This piece hangs a horizontal axis, 1,280 mm long and 130 mm wide, by its middle on the carriage of a vertical one, with 60 mm between the two. The carriage is 130 mm square, with eight M6 threads at ±35 and ±58 mm along its stroke, 59 mm either side of centre, and a 5 mm pin in each side. The axis has two lengthwise T-slots, 84 mm apart, and takes 6 mm pins at −534 and +566 mm from the middle. Its load travels to 540 mm from the middle: 16 kg, which also twists the piece with about 70 N m, the payload being 556 mm ahead of its centre. That twist may cost 0.5 mm at the payload. The piece's back also carries cable parts on M4 screws, placed along it from the same middle: a chain bracket at −122 and −102 mm, 57 mm above centre; a sensor distributor at −331 and −309 mm, 42 mm above; and three clips at −510, −350 and −190 mm, 42 mm below. Everything here is lifted, so keep it light; 20 a year.

Twist governs, so the section is closed: a hollow 6063 extrusion, 134 × 60 mm, with 5 mm wide walls and 3 mm sides. Its torsion constant is 4 × 7,205² / (262/5 + 110/3) = 2.3 million mm⁴, before holes. Over 540 mm, 70 N m turns it 0.0006 rad, or 0.35 mm at the payload. Two slanted webs keep the box from leaning.

It is 1,170 mm long, so the load's middle always stays over it, and weighs about 6 kg; a solid bar would weigh 25 kg.

Screws through the full 60 mm would squeeze the box. Instead each M6 bears on the inside of one 5 mm wall, and its key and head pass through an 11 mm hole in the opposite wall. Eight screws hold the carriage, sixteen the axis.

Each wide face is milled flat and gets its dowel holes in the same clamping.

The part in FreeCAD (millimetres):

```python
"""Adapter. Its origin is the middle of the back, which lies on the carriage: x runs down, y along the horizontal axis, z toward that axis."""

import FreeCAD as App
import Part
from FreeCAD import Vector

CLEARANCE = {3: 3.4, 4: 4.5, 5: 5.5, 6: 6.6, 10: 11}
COUNTERBORE = {3: 6, 4: 8, 5: 10, 6: 11}
DOWEL_PRESS = 0.02  # the piece that keeps a dowel is reamed so much under size
DOWEL_SLOT_L = 7  # a plate goes onto its two dowels with a reamed hole and a slot that points at it
PZ = Vector(0, 0, 1)
MZ = Vector(0, 0, -1)


def both(size, middle=0):
    return [middle - size, middle + size]


def row(first, pitch, count):
    return [first + k * pitch for k in range(count)]


def grid(xs, ys, zs):
    xs, ys, zs = (v if isinstance(v, list) else [v] for v in (xs, ys, zs))
    return [Vector(x, y, z) for x in xs for y in ys for z in zs]


def holes(size, face, points, depth):
    """Cylinders that go into the face, whose normal points out of the material."""
    return [Part.makeCylinder(size / 2, depth, point, -face) for point in points]


MODULE_L = 1280
RAIL_Y = 42
MOUNT_X, MOUNT_Y = both(35) + both(58), 59
HUB_SCREW_X = both(11)
FLOOR_STATIONS = row(106, 220, 6)
LOCATOR_D = 6
LOCATOR_DEPTH = 5
LOCATOR_X = [FLOOR_STATIONS[0], FLOOR_STATIONS[-1]]
PLATE_W = 134
PLATE_DOWEL_D, PLATE_DOWEL = 5, Vector(0, -MOUNT_Y, 0)  # for one of the carriage's pins; a slot takes the other
ADAPTER_L, ADAPTER_T, ADAPTER_WALL, ADAPTER_WEB, ADAPTER_R = 1170, 60, 5, 3, 1
WEB_BACK, WEB_FRONT, ADAPTER_BOLT_Y = 5, 25, row(-560, 150, 4) + row(110, 150, 4)
BEAM_HUB_X, BEAM_CLIP_X, LIFT_BOLT_X = 320, row(130, 160, 3), -57
ADAPTER_SCREWS = holes(CLEARANCE[6], PZ, grid(MOUNT_X, both(MOUNT_Y), ADAPTER_WALL), ADAPTER_WALL)
ADAPTER_MODULE_SCREWS = holes(CLEARANCE[6], MZ, grid(both(RAIL_Y), ADAPTER_BOLT_Y, ADAPTER_T - ADAPTER_WALL), ADAPTER_WALL)
ADAPTER_FRONT_WAYS = holes(COUNTERBORE[6], PZ, grid(MOUNT_X, both(MOUNT_Y), ADAPTER_T), ADAPTER_WALL + ADAPTER_R)
ADAPTER_BACK_WAYS = holes(COUNTERBORE[6], MZ, grid(both(RAIL_Y), ADAPTER_BOLT_Y, 0), ADAPTER_WALL + ADAPTER_R)
ADAPTER_DOWEL = holes(PLATE_DOWEL_D, MZ, [PLATE_DOWEL], ADAPTER_WALL)
ADAPTER_LOCATORS = holes(LOCATOR_D - DOWEL_PRESS, PZ, grid(0, [x - MODULE_L / 2 for x in LOCATOR_X], ADAPTER_T), LOCATOR_DEPTH)
LINK_BOLT = 10
Z_CHAIN_X = -112
ADAPTER_THREADS = holes(4, MZ, grid(LIFT_BOLT_X, both(LINK_BOLT, Z_CHAIN_X), 0) + grid(RAIL_Y, [x - MODULE_L / 2 for x in BEAM_CLIP_X], 0)
                        + grid(-RAIL_Y, [BEAM_HUB_X + x - MODULE_L / 2 for x in HUB_SCREW_X], 0), ADAPTER_WALL)


def dowel_slot(hole, size, depth):
    """It lies across the plate's middle from its hole."""
    x, y, z = hole.x, -hole.y, hole.z
    r, h = size / 2, (DOWEL_SLOT_L - size) / 2
    a, b = Vector(x + r, y - h, z), Vector(x + r, y + h, z)
    c, d = Vector(x - r, y + h, z), Vector(x - r, y - h, z)
    outline = Part.Wire([
        Part.LineSegment(a, b).toShape(),
        Part.Arc(b, Vector(x, y + h + r, z), c).toShape(),
        Part.LineSegment(c, d).toShape(),
        Part.Arc(d, Vector(x, y - h - r, z), a).toShape(),
    ])
    return Part.Face(outline).extrude(Vector(0, 0, depth))


def symmetric(half):
    """A closed outline from its right half, given from the bottom up."""
    return half + [(-a, b) for a, b in reversed(half)]


def cell(outline):
    """A hollow along the whole extrusion, with its corners rounded."""
    points = [Vector(x, -ADAPTER_L / 2, z) for x, z in outline]
    prism = Part.Face(Part.makePolygon(points + points[:1])).extrude(Vector(0, ADAPTER_L, 0))
    corners = [e for e in prism.Edges if e.BoundBox.YLength > ADAPTER_L / 2]
    return prism.makeFillet(ADAPTER_R, corners)


back, front, side = ADAPTER_WALL, ADAPTER_T - ADAPTER_WALL, PLATE_W / 2 - ADAPTER_WEB
right = [(WEB_BACK + ADAPTER_WEB, back), (side, back), (side, front), (WEB_FRONT + ADAPTER_WEB, front)]
left = [(-x, z) for x, z in right]
middle = symmetric([(WEB_BACK, back), (WEB_FRONT, front)])

part = Part.makeBox(PLATE_W, ADAPTER_L, ADAPTER_T, Vector(-PLATE_W / 2, -ADAPTER_L / 2, 0))
part = part.cut([cell(right), cell(left), cell(middle)])
part = part.cut(ADAPTER_SCREWS + ADAPTER_FRONT_WAYS + ADAPTER_MODULE_SCREWS + ADAPTER_BACK_WAYS + ADAPTER_LOCATORS + ADAPTER_THREADS)
part = part.cut(ADAPTER_DOWEL + [dowel_slot(PLATE_DOWEL, PLATE_DOWEL_D, ADAPTER_WALL)])

result = part
Part.show(result)
```
